This is the bearing housing for the spindle of a 6.3 kg record platter. Heights count from the top of the board that carries it.

- Board: 22 mm thick, with a 20.2 mm hole and three 4.5 mm holes for M4 screws on a 37 mm circle, nuts below. Above it, a 54 mm opening gives room.
- Spindle: ground, 11.96 mm, from 29 mm above (the platter's underside) to 26.5 mm below, where it stands on a ball.
- The ball sits in a screwed cap that closes the housing from below. The cap's 20 mm flange meets the housing 36 mm below; above the flange come a 12.5 mm neck 2 mm long, with a 12 x 1.5 O-ring, and an M14 x 1 thread 5 mm long.
- Loads: 62 N down on the cap; a belt pulls sideways with up to 0.8 N, 34.5 mm above.
- The platter's rim, at 150 mm radius, may rock 0.2 mm either way. Turns at up to 45 rpm in oil, for years, silently.
- 300 a year.

Rocking decides the length. With a 12 mm bore the spindle has 0.04 mm of play, and over 51.6 mm of plain bore that lets the rim move 0.04 × 150/51.6 = 0.12 mm either way. So the well rises 26 mm above the board, 3 mm short of the platter, and uses all the depth down to the cap.

Phosphor bronze runs well against a hard spindle in oil, and the loads are light enough for the housing itself to be the bearing. There is no liner.

The body is 20 mm across. Its 48 mm flange, 4 mm thick, lies on the board and takes three countersunk screws.

At the foot, an M14 x 1 thread 8.5 mm deep takes the cap. Its first 2 mm are opened to 14.9 mm, which squeezes the O-ring on the neck by about a fifth and keeps the oil in.

Seat, flange, seal seat and reamed bore are cut in one chucking, so the spindle stands square to the board.

The part in CadQuery (millimetres):

```python
"""Bearing well. Its flange lies on the subchassis at z = 0."""

from math import cos, radians, sin
import cadquery as cq


def polar(r, angle, centre=(0, 0)):
    return centre[0] + r * cos(radians(angle)), centre[1] + r * sin(radians(angle))


CLEAR = {2.5: 2.9, 3: 3.4, 4: 4.5}
BREAK, RUNOUT = 0.5, 1.6  # edge break; pitches that a core hole runs past its thread
BASE_Z = 20
TOP_Z = 100
TOP_T = 22
BOTTOM_T = 12
FLOOR_Z = BASE_Z + BOTTOM_T
ROOF_Z = TOP_Z - TOP_T
JOURNAL_D = 12
WELL_D, WELL_TOP, WELL_FLANGE_D, WELL_FLANGE_T, WELL_PCD = 20, 26, 48, 4, 37
CAP_THREAD = 14
CAP_PITCH = 1
CAP_THREAD_L = 8.5
CAP_RELIEF = 2
CAP_T = 4
SEAL_SEAT_D = 14.9
FLOAT = 3
CHASSIS_TOP = ROOF_Z - FLOAT
CAP_Z = FLOOR_Z + FLOAT + CAP_T

WELL_SCREWS = [polar(WELL_PCD / 2, a) for a in (60, 180, 300)]

foot = CAP_Z - CHASSIS_TOP
flange = cq.Workplane("XY").circle(WELL_FLANGE_D / 2).extrude(WELL_FLANGE_T)

result = (
    cq.Workplane("XY", origin=(0, 0, foot))
    .circle(WELL_D / 2)
    .extrude(WELL_TOP - foot)
    .edges("%CIRCLE")
    .chamfer(BREAK)
    .union(flange)
    .faces("<Z")
    .workplane()
    .hole(JOURNAL_D)
    .edges(">Z")
    .edges(cq.selectors.RadiusNthSelector(0))
    .chamfer(0.3)
    .faces("<Z")
    .workplane()
    .hole(CAP_THREAD, CAP_THREAD_L)
    .faces("<Z")
    .workplane()
    .hole(CAP_THREAD - CAP_PITCH, CAP_THREAD_L + RUNOUT * CAP_PITCH)
    .faces("<Z")
    .workplane()
    .hole(SEAL_SEAT_D, CAP_RELIEF)
    .edges("<Z")
    .edges(cq.selectors.RadiusNthSelector(0))
    .chamfer(0.3)
    .copyWorkplane(cq.Workplane("XY", origin=(0, 0, WELL_FLANGE_T)))
    .pushPoints(WELL_SCREWS)
    .cskHole(CLEAR[4], 9, 90)
)
```
